Design the pivot for a stop lever on a robot's base. The lever is a 20 mm plate with a 32.3 mm hole. It lies on a machined face and must swing freely by hand, yet never lift off. In that face is a 32 H7 socket, 20 mm deep, with an M12 thread below its floor. A crash pushes the lever sideways against the pivot with 55 kN, centred 10 mm above the face. Rotating parts pass overhead, so stay within 40 mm of the face. The spot is indoors and dusty, and nobody will grease it. 1,000 a year.

The side load should not reach the screw, so a stepped collar carries it and an M12 only holds the collar down. The 31.96 mm body fills the 20 mm socket and goes on through the lever. Its shoulder stands 21.5 mm above the face, which leaves a plate of exactly 20 mm 1.5 mm of play however hard the screw is tightened. Rolled 20 mm plate may be up to about 1 mm thicker, and a shoulder at 20.5 mm would then clamp the lever fast; this one still leaves it 0.5 mm. A 44 mm head keeps the lever from lifting.

At the face the section round the 13.5 mm screw hole is 659 mm², so 55 kN gives 83 MPa in shear. Bending adds about 177 MPa. Tempered 42CrMo4 has ample reserve. The screw head sinks into a 20 mm counterbore, and the whole stands 29 mm high. It is turned from bar.

The part in build123d (millimetres):

```python
"""Stop collar, head up. z = 0 is the socket's floor; the face on which the lever lies is at z = 20."""

import math
from dataclasses import dataclass
from build123d import *

PITCH = {3: 0.5, 4: 0.7, 5: 0.8, 6: 1, 8: 1.25, 10: 1.5, 12: 1.75, 20: 2.5}
TAP_DRILL = {3: 2.5, 4: 3.3, 5: 4.2, 6: 5, 8: 6.8, 10: 8.5, 12: 10.2, 20: 17.5}
CLEARANCE = {3: 3.4, 4: 4.5, 5: 5.5, 6: 6.6, 8: 9, 10: 11, 12: 13.5, 20: 22}
CAP_HEAD = {3: (5.5, 2.5), 4: (7, 3), 5: (8.5, 4), 6: (10, 5), 8: (13, 6), 10: (16, 8), 12: (18, 10), 20: (30, 17)}  # ISO 4762: head, key
DRILL_POINT = 118
LEAD_IN = 0.5


def turned(plane, angle):
    return Plane(plane.location * Rot(0, 0, angle))


def polar(radius, angle):
    return radius * math.cos(math.radians(angle)), radius * math.sin(math.radians(angle))


def steps(start, *lengths):
    """Corners (radius, z) of a stepped shaft or bore, from (diameter, z where it ends) in turn."""
    ends = [start, *(z for _, z in lengths)]
    return tuple(corner for (d, z), before in zip(lengths, ends) for corner in ((d / 2, before), (d / 2, z)))


def outline_of(corners, plane=Plane.XY):
    """A sketch through corners (x, y); a third number rounds that corner."""
    with BuildSketch(plane) as sketch:
        with BuildLine():
            Polyline(*[c[:2] for c in corners], close=True)
        make_face()
        for x, y, radius in (c for c in corners if len(c) == 3):
            fillet(sketch.vertices().sort_by_distance((x, y, 0))[0], radius)
    return sketch.sketch


def revolved(corners, plane=Plane.XY, mode=Mode.ADD):
    """Revolves the corners (radius, z) about the plane's normal."""
    half = Plane(plane.origin, x_dir=plane.x_dir, z_dir=-plane.y_dir)
    revolve(outline_of(corners, half), Axis(plane.origin, plane.z_dir), mode=mode)


@dataclass(eq=False)
class Holes:
    """Holes from the plane inward. A tapped one has its major diameter as deep as the thread; a spot face (diameter, height) stands on the plane."""
    name: str
    plane: Plane
    at: tuple
    d: float
    depth: float
    tap: float = 0
    thread: float = 0
    pitch: float = 0
    spot: tuple = ()
    reamed: bool = False

    @property
    def drill(self):
        return round(self.d - 0.3, 1) if self.reamed else self.d

    def cut(self):
        r, top = self.drill / 2, self.spot[1] if self.spot else 0
        mouth = [(self.spot[0] / 2, top), (self.spot[0] / 2, 0)] if self.spot else []
        wide, deep = (self.tap / 2, self.thread) if self.tap else (self.d / 2, self.depth - 0.5)
        wall = [(wide, 0), (wide, -deep), (r, -deep)] if wide > r else [(r, 0)]
        with BuildPart(mode=Mode.PRIVATE) as hole:
            revolved([(0, top), *mouth, *wall, (r, -self.depth), (0, -self.depth - r / math.tan(math.radians(DRILL_POINT / 2)))])
        with Locations(self.plane), Locations(*self.at):
            add(hole.part, mode=Mode.SUBTRACT)


def tapped(name, plane, at, m, thread, spot=()):
    return Holes(name, plane, at, TAP_DRILL[m], thread + math.ceil(2.5 * PITCH[m]), m, thread, PITCH[m], spot)


def machine(*groups):
    for group in groups:
        for feature in group:
            feature.cut()


@dataclass(frozen=True)
class Screws:
    """A set of cap screws. Planes given to it lie on the joint, their normal toward the heads."""
    m: int
    length: int
    grip: float
    at: tuple = ((0, 0),)

    def tapped(self, name, joint, through=0):
        return tapped(name, joint, self.at, self.m, through + math.ceil(2 * PITCH[self.m]) if through else self.length - self.grip + math.ceil(1.6 * PITCH[self.m]))

    def clear(self, name, joint, sunk=0):
        return Holes(name, joint.offset(self.grip), self.at, CLEARANCE[self.m], self.grip + 1, spot=(CAP_HEAD[self.m][0] + (1 if self.m < 8 else 2), sunk) if sunk else ())

    def places(self, joint):
        return [joint.location * Pos(x, y, self.grip) for x, y in self.at]


@dataclass(frozen=True)
class Round:
    """A turned piece about z: corners (radius, z) of its outside and its bore, both with z rising. Square outer corners are chamfered."""
    outer: tuple
    inner: tuple = ()

    def corners(self):
        inner = self.inner or ((0, self.outer[0][1]), (0, self.outer[-1][1]))
        ring, out = [Vector(c) for c in (*self.outer, *inner[::-1])], []
        for before, here, after in zip(ring[-1:] + ring, ring, ring[1:] + ring):
            come, go = here - before, after - here
            ease = min(LEAD_IN, 0.4 * come.length, 0.4 * go.length)
            square = here.X >= 5 and come.normalized().cross(go.normalized()).Z > 0.999 and abs(come.X * come.Y) < 1e-9
            out += [here - come.normalized() * ease, here + go.normalized() * ease] if square else [here]
        return [(c.X, c.Y) for c in out]


@dataclass(frozen=True)
class Mitre:
    """Straight mitre teeth about z, their apex at the origin, one of them on +x."""
    module: float
    count: int
    face: float

    @property
    def cone(self):
        return self.module * self.count / math.sqrt(2)

    @property
    def toe(self):
        return 1 - self.face / self.cone

    def corner(self, share, height):
        """(radius, z) at a share of the cone's length, height above the pitch cone as at the heel."""
        return share * (self.cone + height) / math.sqrt(2), share * (self.cone - height) / math.sqrt(2)

    def blank(self, back):
        """From the tip at the toe over the heel, and down the back cone to z = back."""
        return self.corner(self.toe, self.module), self.corner(1, self.module), (self.cone * math.sqrt(2) - back, back)

    def flank(self, points):
        """Half of a gap at the heel, an involute of the back cone: (across, height) from the root to past the tip."""
        pitch, out = self.cone, []
        for k in range(points):
            r = pitch + (2.4 * k / (points - 1) - 1.25) * self.module
            half = math.pi * self.module / 2 / pitch - tooth_angle(self.module, pitch, r, MITRE_BACKLASH * self.module)
            out.append((r * math.sin(half), r * math.cos(half) - pitch))
        return out


def tooth_angle(module, pitch, r, backlash):
    """Half the angle that a 20 degree involute tooth fills at radius r."""
    base = pitch * math.cos(math.radians(20))
    roll = [math.acos(min(1, base / radius)) for radius in (pitch, r)]
    return (math.pi * module / 2 - backlash) / 2 / pitch + math.tan(roll[0]) - roll[0] - math.tan(roll[1]) + roll[1]


MITRE_BACKLASH = 0.03
SLIP = 0.04
SWING_T, SWING_PLAY = 20, 1.5  # rolled 20 mm plate may be about 1 mm thicker, and must still swing
SWING_BORE = 32
COLLAR_SUNK, COLLAR_LENGTH, COLLAR_SCREW = 20, 49, Screws(12, 50, 33)
STOP_COLLAR = Round(steps(0, (SWING_BORE - SLIP, COLLAR_SUNK + SWING_T + SWING_PLAY), (44, COLLAR_LENGTH)), steps(0, (CLEARANCE[COLLAR_SCREW.m], COLLAR_SCREW.grip), (20, COLLAR_LENGTH)))


def gear_outline(teeth):
    root, base, tip = teeth.root_d / 2, teeth.radius * math.cos(math.radians(20)), teeth.tip_d / 2
    foot, step, edges = max(root, base), 360 / teeth.count, []
    radii = [foot + (tip - foot) * share for share in (0, 0.15, 0.4, 0.7, 1)]
    thinning = teeth.backlash - 2 * teeth.shift * teeth.module * math.tan(math.radians(20))
    halves = [math.degrees(tooth_angle(teeth.module, teeth.radius, r, thinning)) for r in radii]
    for middle in (k * step for k in range(teeth.count)):
        for side in (-1, 1):
            flank = [Vector(polar(r, middle + side * half)) for r, half in zip(radii, halves)]
            edges.append(Edge.make_spline(flank))
            if base > root:
                edges.append(Edge.make_line(polar(root, middle + side * halves[0]), flank[0]))
        edges.append(Edge.make_three_point_arc(*(polar(tip, middle + a) for a in (-halves[-1], 0, halves[-1]))))
        edges.append(Edge.make_three_point_arc(*(polar(root, middle + a) for a in (halves[0], step / 2, step - halves[0]))))
    return Wire.combine(edges)[0]


def spur_teeth(teeth):
    """Cuts the gaps into a blank."""
    waste = Face(Wire.make_circle(teeth.tip_d / 2 + 2), [gear_outline(teeth)])
    extrude(Pos(0, 0, teeth.start) * waste, teeth.end - teeth.start, dir=(0, 0, 1), mode=Mode.SUBTRACT)


def mitre_teeth(mitre):
    sections = []
    for share in (0.55, 1.1):
        left, right = ([Vector(mitre.corner(share, height)[0], side * share * across, mitre.corner(share, height)[1]) for across, height in mitre.flank(13)] for side in (1, -1))
        sections.append(Wire([Edge.make_spline(left), Edge.make_line(left[-1], right[-1]), Edge.make_spline(right[::-1]), Edge.make_line(right[0], left[0])]))
    with PolarLocations(0, mitre.count, 180 / mitre.count):
        add(Solid.make_loft(sections, ruled=True), mode=Mode.SUBTRACT)


def turned_piece(shape, *cuts, teeth=None):
    with BuildPart() as piece:
        revolved(shape.corners(), turned(Plane.XY, 180))
        if teeth:
            mitre_teeth(teeth) if isinstance(teeth, Mitre) else spur_teeth(teeth)
        machine(cuts)
    return piece.part


result = turned_piece(STOP_COLLAR)
```
